Please draw the seat that joins a satellite receiver to the top of its mast on a drone. The receiver holds the compass, so its heading must not change after calibration.

The mast is a 5 mm round rod. Its end face is zero. A 2 mm cross hole lies 4 mm below that face, for a spring pin 8 mm long. The receiver is a flat puck, 50 mm across and 36 g, with a plain underside. It has two blind holes, 2 mm deep: one of 4.1 mm in the centre, and one of 2.5 mm that lies 6.5 mm off centre, in line with the cross pin.

A hard landing gives 3 g. The seat lives outdoors in rain and sun. The receiver is bonded on and then calibrated. Quantity: 100 a year.

At 3 g the receiver weighs about 1 N, so strength decides nothing. Heading and glue area do. The piece is sintered in nylon, since 100 a year pay for no mould and the pegs come with the print.

A collar 8 to 9 mm across reaches 8 mm down the rod. Its bore is 5.2 mm, which leaves 0.1 mm all round for glue. The 2 mm cross hole lines up with the rod's, and the pin fixes the heading. About 1.7 mm of wall stands round the bore there.

Round the rod's end the collar flares to a disc of 20 mm, which gives the receiver a broad bond. The roof over the rod's end is 3 mm thick.

Two pegs, 3.8 and 2.2 mm across and 1.5 mm high, enter the receiver's holes with 0.3 mm of play. That takes up the scatter in a printed peg distance. Glue fills the play, and calibration afterwards removes the small heading error. The pegs' tips are chamfered by 0.4 mm.

The part in FreeCAD (millimetres):

```python
"""Antenna seat. z runs up along the mast; the rod's end face, the brief's zero, lies at z = 68."""

import FreeCAD as App
import Part
from FreeCAD import Vector

GLUE_PLAY = 0.1  # all round, on the radius
LEAD_IN = 0.4
PIN_D = 2
MAST_D = 5
MAST_TO = 68
PUCK_SEAT_D, PUCK_SEAT_L, PUCK_Z = 20, 11, 71
MAST_PINS, PUCK_HOLES = (16, 64), ((0, 4.1), (-6.5, 2.5))  # pins along the mast, and pegs in the receiver's holes (y and d), set the compass's heading
PUCK_PEG_H, PUCK_PEG_PLAY = 1.5, 0.3  # the play takes up the scatter of the printed pegs' distance, and the glue fills it
TUBE_D = 18


def half_section(*points):
    """The section of a round piece about z, from (radius, z)."""
    corners = [Vector(r, 0, z) for r, z in points]
    return Part.Face(Part.makePolygon(corners + corners[:1]))


def pin_hole(z):
    """A spring pin's hole along y, through a round piece."""
    return Part.makeCylinder(PIN_D / 2, 2 * TUBE_D, Vector(0, -TUBE_D, z), Vector(0, 1, 0))


bore, top = MAST_D / 2 + GLUE_PLAY, PUCK_Z
section = half_section((bore, top - PUCK_SEAT_L), (4, top - PUCK_SEAT_L), (4.5, top - 5), (PUCK_SEAT_D / 2, top - 2), (PUCK_SEAT_D / 2, top), (0, top), (0, MAST_TO), (bore, MAST_TO))
seat = section.revolve(Vector(0, 0, 0), Vector(0, 0, 1), 360)
seat = seat.cut(pin_hole(MAST_PINS[1]))
pegs = [Part.makeCylinder((d - PUCK_PEG_PLAY) / 2, PUCK_PEG_H, Vector(0, y, top)) for y, d in PUCK_HOLES]
seat = seat.multiFuse(pegs).removeSplitter()
peg_rims = [e for e in seat.Edges if e.CenterOfMass.z > top + PUCK_PEG_H - 0.01]
seat = seat.makeChamfer(LEAD_IN, peg_rims)

result = seat
Part.show(result)
```
